A winch drum holds its rope by a swaged ferrule that lies in a pocket. While the rope is slack, something must keep the ferrule from falling out. When the drum has paid out fully, the rope itself must be able to pull the ferrule free.

Measure from the ferrule's tail end, toward the rope. The ferrule is 7 mm thick and 13 mm long, and its top is level with a flat on the drum, 17.5 mm from the drum's axis. The rope leaves at 13 mm. Behind the tail there are 11 mm of solid steel under the flat. Side walls leave 7.2 mm of width. Nothing may stand out beyond the barrel's 22 mm radius, or slack turns will catch on it.

The rope's working pull goes into the pocket's end, not into this part. There is grease about, and the drum may see damp. 24 drums a machine make 120 pieces a year.

It has to hold lightly and then give way, which suits a flat spring tongue. A rigid cover would trap the ferrule when the rope must leave.

I cut it from 0.5 mm stainless 301 spring strip, 16 by 7 mm, with 1 mm corners. It has 0.1 mm of play to either side wall at the tightest place, so the walls keep it from swinging round its screw. Half its length lies on the solid steel and half over the ferrule. The last 5 mm of the ferrule, at the rope's end, stay open, so the rope can lift that end first and draw the tail from under the tongue. The force for that is to be tested. The tongue doesn't survive it: the ferrule's end must rise nearly 7 mm to clear the pocket, which lifts the tongue's tip about 4 mm. With 9.6 mm free beyond the screw's head and a yield strength of about 1,000 MPa, the tip springs back from only 0.7 mm. A bent tongue no longer holds the ferrule and can catch slack turns, so fit a new one each time a rope has been pulled out.

A 3.4 mm hole, 4.5 mm behind the ferrule's tail, takes one M3 button screw. Its low head stays just inside the barrel's radius. Laser cutting needs no tool, and tumbling takes off the burr that could catch a rope strand.

The part in build123d (millimetres):

```python
"""Ferrule keeper. A springy tongue over the ferrule's tail, which keeps it in its pocket while the rope is slack.
x runs toward the rope, with the ferrule's tail end at x = -2; z runs outward from the drum's flat."""

from build123d import *

CLEARANCE = {2.5: 2.9, 3: 3.4, 4: 4.5, 5: 5.5, 6: 6.6, 8: 9, 10: 11, 12: 13.5}
KEEPER_SIZE = (16, 7)
KEEPER_T = 0.5
KEEPER_X = -2
KEEPER_SCREW_X = -6.5


def clearance(d, depth=None):
    Hole(CLEARANCE[d] / 2, depth)


with BuildPart() as keeper:
    with BuildSketch():
        with Locations((KEEPER_X, 0)):
            RectangleRounded(*KEEPER_SIZE, 1)
    extrude(amount=KEEPER_T)
    with Locations((KEEPER_SCREW_X, 0)):
        clearance(3)

result = keeper.part
```
